- Job: hold a small wheel bearing off the side wall of a miniature robot, so that the wheel turns freely.
- Datum: the wall's outer face. It is soft printed plastic, with a screw hole whose mouth is 1.1 mm wide.
- The bearing's inner face lies 1.0 mm from the wall. Its inner ring is 1.7 mm across and stands still; its outer ring, which turns, begins at 2.4 mm.
- An M1 screw passes through everything and clamps the inner ring towards the wall.
- A thumb on the robot can put 5 N on this wheel, 1.4 mm from the wall.
- Dry indoor use; 200 needed a year.

The two ends want different diameters. On the plastic I want a wide foot: 2.4 mm round the 1.1 mm mouth gives 3.6 mm² of contact, where a plain 1.7 mm tube would give 1.3 mm². At the bearing, 2.4 mm would come edge to edge with the turning ring. The last 0.35 mm therefore tapers to 1.7 mm, and only the inner ring is touched.

The wheel's load tips the joint with 5 N × 1.4 mm = 7 N·mm. On a foot 2.4 mm across, round a 1.1 mm mouth, about 19 N of clamping keeps it closed all round, which an M1 screw can give.

The length of 1.0 mm sets the wheel's place, so I turn the part from free-cutting brass bar. It is faced, turned, drilled 1.05 mm to pass the screw, and parted off in one chucking.

CAD program (FreeCAD, mm):

```python
"""Spacer."""

import FreeCAD as App
import Part
from FreeCAD import Vector

TRACK = 13.8
TYRE_Y = TRACK / 2
BEARING_W = 1.0
INNER_RING_D = 1.7
BEARING_OUT = 0.6  # outer face beyond the tyre's middle plane: the tyre's whole contact band lies on the ring
SPACER_D, SPACER_HOLE, SPACER_NOSE = 2.4, 1.05, 0.35
BODY_W = 11.0
BEARING_Y = TYRE_Y + BEARING_OUT - BEARING_W
SPACER_L = BEARING_Y - BODY_W / 2

body = Part.makeCylinder(SPACER_D / 2, SPACER_L - SPACER_NOSE)
nose = Part.makeCone(SPACER_D / 2, INNER_RING_D / 2, SPACER_NOSE, Vector(0, 0, SPACER_L - SPACER_NOSE))
hole = Part.makeCylinder(SPACER_HOLE / 2, SPACER_L + 2, Vector(0, 0, -1))
spacer = body.fuse(nose).cut(hole).removeSplitter()

result = spacer
Part.show(result)
```
